- Closes the left side of a benchtop laboratory machine and lets air in to a 300 W brake resistor, centred 392 mm from the front and 35 mm above the bench.
- Datum: machine front, bench, and the panel's outer face. It covers depths 66 to 615.5 mm and heights 20 to 340 mm.
- Chassis: top face at height 20, M4 threads at depths 110, 340 and 570.
- Front mouldings: they end at depth 66 and take 4.2 mm tapping screws from behind at heights 70, 180, 245 and 310.
- Rear panel: inner face at depth 615.5, fitted after this panel, with M4 screws from outside at heights 90 and 270.
- All these screws lie 12 mm inside the outer face.
- A top cover rests on the upper edge.
- Electrical: the resistor runs on rectified 230 V mains. The chassis is earthed, and this panel must be earthed to it.
- Air: at least 2,500 mm² open, no opening wider than 5 mm.
- 400 a year, indoors, wiped with ethanol.

The panel has to meet four neighbours at right angles to its own face, so it becomes a shallow tray: one sheet with a flange on every side. At 400 a year, laser cutting and a brake need no special tool. I use 1.5 mm DC01, powder coated.

Coated all over, the panel would have no sure contact with earth, and a loose resistor lead could put about 325 V on it. So before coating, a spot 10 mm across is masked round the middle hole of the bottom flange, on its upper face. A toothed M4 washer under that screw's head bites into the bare steel and bonds the panel to the chassis.

The flanges are 22 mm high. That puts the screw line, 12 mm in, clear of the bend, which ends at 3 mm, and leaves 10 mm to the free edge. All bends share an inner radius of 1.5 mm. The bottom and front flanges have 4.5 mm clearance holes. The rear flange has two 5.4 mm holes for M4 clinch nuts, because the rear panel goes on later, with screws from outside, and a loose nut would be hard to hold.

Air enters through two fields of 15 × 8 holes beside the resistor, centred at depth 369 and heights 55 and 116. The 240 holes of 4 mm give 240 × π/4 × 4² = 3,016 mm². At a pitch of 6 mm, 2 mm of metal stays between them.

CAD program (FreeCAD, mm):

```python
"""Left panel."""

import math
import FreeCAD as App
import Part
from FreeCAD import Vector

WIDTH, DEPTH, DECK, SEAM = 739, 617, 20, 340  # DECK: top of the chassis; SEAM: where the top cover begins
LEFT_RETURN, RIGHT_RETURN = 66, 127  # how far the front mouldings wrap round the sides
VENT_Y, VENT_Z, VENT_GRID, VENT_PITCH, VENT_D = 369, (55, 116), (15, 8), 6, 4
PANEL_T = 1.5
FLANGE = 22
BACK = DEPTH - PANEL_T
FRONT_RIBS = [(12, LEFT_RETURN, 70), (12, LEFT_RETURN, 180), (WIDTH - 12, RIGHT_RETURN, 70), (WIDTH - 12, RIGHT_RETURN, 150)]
FASCIA_RIBS = [(12, LEFT_RETURN, 245), (12, LEFT_RETURN, 310), (WIDTH - 12, RIGHT_RETURN, 210), (WIDTH - 12, RIGHT_RETURN, 315)]
PANEL_SCREWS_Y = [(110, 340, 570), (170, 370, 570)]  # left, right
REAR_NUTS = [(x, BACK, z) for x in (12, WIDTH - 12) for z in (90, 270)]
UP = (0, 0, 1)
FORE = (0, -1, 0)
AFT = (0, 1, 0)


def level(points, z):
    return [(x, y, z) for x, y in points]


def flange(start, end, t, height):
    """A bend and its upright along one edge of a sheet, which lies to the left of start to end."""
    up = Vector(*UP)
    run = end - start
    way = run.cross(up).normalize()

    def at(u, v):
        return start + way * u + up * v

    s = math.sqrt(0.5)
    profile = Part.Wire([
        Part.Arc(at(0, 0), at(2 * t * s, 2 * t * (1 - s)), at(2 * t, 2 * t)).toShape(),
        Part.LineSegment(at(2 * t, 2 * t), at(2 * t, height)).toShape(),
        Part.LineSegment(at(2 * t, height), at(t, height)).toShape(),
        Part.LineSegment(at(t, height), at(t, 2 * t)).toShape(),
        Part.Arc(at(t, 2 * t), at(t * s, t * (2 - s)), at(0, t)).toShape(),
        Part.LineSegment(at(0, t), at(0, 0)).toShape(),
    ])
    return Part.Face(profile).extrude(run)


def folded(x, y, t, height):
    """A sheet from its outer extents, with a flange up each side."""
    x0, x1 = x[0] + 2 * t, x[1] - 2 * t
    y0, y1 = y[0] + 2 * t, y[1] - 2 * t
    corners = [Vector(x0, y0, 0), Vector(x1, y0, 0), Vector(x1, y1, 0), Vector(x0, y1, 0)]
    sheet = Part.makeBox(x1 - x0, y1 - y0, t, corners[0])
    flanges = [flange(a, b, t, height) for a, b in zip(corners, corners[1:] + corners[:1])]
    return sheet.multiFuse(flanges).removeSplitter()


PANEL_FEET = [(x, y) for x, ys in zip((12, WIDTH - 12), PANEL_SCREWS_Y) for y in ys]


def to_panel(v):
    """From the product's frame into the panel's own."""
    x, y, z = v
    return Vector(y, z, x)


def panel_holes(points, along, d, depth):
    """The holes that fall on this panel, from the product's frame into its own."""
    places = [to_panel(at) for at in points]
    return [Part.makeCylinder(d / 2, depth, at, to_panel(along)) for at in places if at.z < FLANGE]


holes = panel_holes(level(PANEL_FEET, DECK), UP, 4.5, PANEL_T)  # round the middle one, mask the upper face 10 across before coating: earth
holes += panel_holes(FRONT_RIBS + FASCIA_RIBS, AFT, 4.5, PANEL_T)
holes += panel_holes(REAR_NUTS, FORE, 5.4, PANEL_T)

columns, rows = VENT_GRID
for z in VENT_Z:
    for i in range(columns):
        for j in range(rows):
            at = Vector(VENT_Y + (i - (columns - 1) / 2) * VENT_PITCH, z + (j - (rows - 1) / 2) * VENT_PITCH, 0)
            holes.append(Part.makeCylinder(VENT_D / 2, PANEL_T, at))

result = folded((LEFT_RETURN, BACK), (DECK, SEAM), PANEL_T, FLANGE).cut(holes)
Part.show(result)
```
